The last link of a welding robot holds the turning tool flange and the bevel gears that drive it. The torch cable runs through its middle.

Datum: where the bend axis crosses the flange axis; x along the flange axis, "out" along the bend axis.
- Flange bearing 70 × 86 × 8, x = 52 to 60. Its retaining ring sits at x = 61.5, with eight M3 on Ø94.
- Bevel ring: Ø80.5, from x = 19. Seal 55 × 63 × 5 at x = 12 to 17, on a tube that turns with the flange and begins at x = 10.
- Bend hub: face 53 out, spigot Ø54, six M4 on Ø62. Bevel pinion: Ø52.5, from 34 out.
- Fixed parts begin 54 out. Behind x = 0 the cable needs free space to bend by ±140°.
- Bending torque: 60 N m peak.
- Mastering gauges pin into 3 mm holes, 3 deep. Seen with x ahead and out to the right, the one for the bend is on top of the hub, at x = -7 and 46 out, and the one for the flange is under the barrel, at x = 40.
- Grease-tight, with a drain. 800 a year.

Two crossing bores make the part: a barrel on the flange axis and a short hub on the bend axis. I cast it in A356 in sand, with a core along the flange axis. Two set-ups, from the front and from the hub, then cut all seats.

The barrel is Ø104. Round the bearing's seat of 86 that leaves 9 mm, with the M3 threads in the middle of it, and it still passes the fixed parts by 2 mm. The gear chamber is Ø82, just clear of the bevel ring, with 10 to 11 mm of wall. Toward the rear the barrel tapers to about Ø95 and ends at x = 8 to 9, right behind the seal, so the cable can bend freely.

The hub is Ø76 with a room of Ø54, which both clears the pinion and centres the hub's spigot. Six M4 at 3 N m clamp with about 22 kN. At a friction of 0.15 on a 31 mm radius they hold 105 N m against the 60.

A plugged M8 grease outlet lies across from the hub.

The model, in OpenSCAD:

```openscad
// Wrist body.

$fn = 180;
eps = 0.01;

PITCH = [[3, 0.5], [4, 0.7]];  // ISO 261: coarse
LEAD_IN = 0.5;
STOCK = 3;
DRAFT = 1.5;

WRIST_BEARING = [70, 86, 8];
FLANGE_SEAL = [55, 63, 5];
FLUSH_PLUG = 8;
BODY_DIAMETER = 104;
HUB_FACE = 53;
J6_BEARING_X = 52;
BODY_FRONT = 61.5;
RETAINER_SCREWS = [94, 8, 22.5];  // circle, count, start angle
HUB_SCREWS = [62, 6, 30];
BEVEL_ROOM = 54;
BEVEL_CHAMBER = 82;

// Turned profiles: diameter, z
BODY_BARREL = [[0, 7], [94, 7], [BODY_DIAMETER, 20], [BODY_DIAMETER, BODY_FRONT + 4.5], [0, BODY_FRONT + 4.5]];
BODY_HUB = [[0, 26], [63, 26], [76, 36], [76, HUB_FACE + 4.5], [0, HUB_FACE + 4.5]];

// A place that looks along +X.
module front(x = 0) {
    translate([x, 0, 0]) rotate([0, 90, 0]) children();
}

// A place that looks out along the bend axis, which is toward -Y.
module side(out = 0) {
    translate([0, -out, 0]) rotate([90, 0, 0]) children();
}

module bolt_circle(screws) {
    for (k = [0 : screws[1] - 1])
        rotate([0, 0, screws[2] + 360 * k / screws[1]])
            translate([screws[0] / 2, 0, 0])
                children();
}

// Revolves a profile of (diameter, z) about the z axis.
module turn(profile) {
    rotate_extrude() polygon([for (p = profile) [p[0] / 2, p[1]]]);
}

// A round seat going down from its place.
module bore(d, depth, lead_in = 0) {
    mouth = d + 2 * lead_in;
    translate([0, 0, -depth]) cylinder(d = d, h = depth + eps);
    if (lead_in > 0)
        turn([[0, -lead_in], [d, -lead_in], [mouth, 0], [mouth, eps], [0, eps]]);
}

// A blind tapped hole, with the drill's cone at its end.
module tapped(size, depth) {
    pitch = lookup(size, PITCH);
    drill = size - pitch;
    drill_depth = depth + 2 * pitch;
    turn([
        [0, -drill_depth - 0.18 * drill], [drill, -drill_depth], [drill, -depth],
        [size, -depth], [size, eps], [0, eps]
    ], $fn = 48);
}

// A hole for the pin of a mastering gauge. A joint has one in each link, and they lie in line at its zero
module zero_mark(d = 3, depth = 3) {
    turn([[0, -depth - 1 - 0.3 * d], [d, -depth - 1], [d, eps], [0, eps]], $fn = 48);
}

// A slab between two levels, drafted both ways from a parting at x = 0.
module ridged(z0, z1, half = 160) {
    fall = half * tan(DRAFT);
    rotate([90, 0, 0])
        linear_extrude(height = 4 * half, center = true)
            polygon([
                [0, z0], [half, z0 + fall], [half, z1 - fall],
                [0, z1], [-half, z1 - fall], [-half, z0 + fall]
            ]);
}

module drafted(profile) {
    intersection() {
        turn(profile);
        ridged(profile[0][1] + 1, profile[len(profile) - 1][1] - 1);
    }
}

module wrist_body_body() {
    front() drafted(BODY_BARREL);
    side() rotate([0, 0, 90]) drafted(BODY_HUB);
}

module wrist_body_room() {
    front() turn([[0, -15], [50, -15], [50, 20], [76, 20], [76, 90], [0, 90]]);
}

module wrist_body_cuts() {
    // front face
    front(BODY_FRONT) cylinder(d = 112, h = STOCK + 1);
    // bearing seat
    front(BODY_FRONT) bore(WRIST_BEARING[1], BODY_FRONT - J6_BEARING_X, LEAD_IN);
    // gear chamber
    front(J6_BEARING_X) bore(BEVEL_CHAMBER, 35);
    // seal seat
    front(17) bore(FLANGE_SEAL[1], 5, 0.3);
    // passage
    front(12) bore(57, 5);
    // retainer threads
    front(BODY_FRONT) bolt_circle(RETAINER_SCREWS) tapped(3, 8);
    // hub face
    side(HUB_FACE) cylinder(d = 86, h = STOCK + 1);
    // bevel room
    side(HUB_FACE) bore(BEVEL_ROOM, 20, LEAD_IN);
    // hub threads
    side(HUB_FACE) bolt_circle(HUB_SCREWS) tapped(4, 10);
}

module wrist_body_drillings() {
    // bevel outlet
    translate([42, BODY_DIAMETER / 2, 0])
        rotate([-90, 0, 0])
            bore(FLUSH_PLUG, 12.5, $fn = 96);
    // zero marks
    translate([-7, -46, 38]) zero_mark();
    translate([40, 0, -52.5]) rotate([180, 0, 0]) zero_mark();
}

difference() {
    wrist_body_body();
    wrist_body_room();
    wrist_body_cuts();
    wrist_body_drillings();
}
```
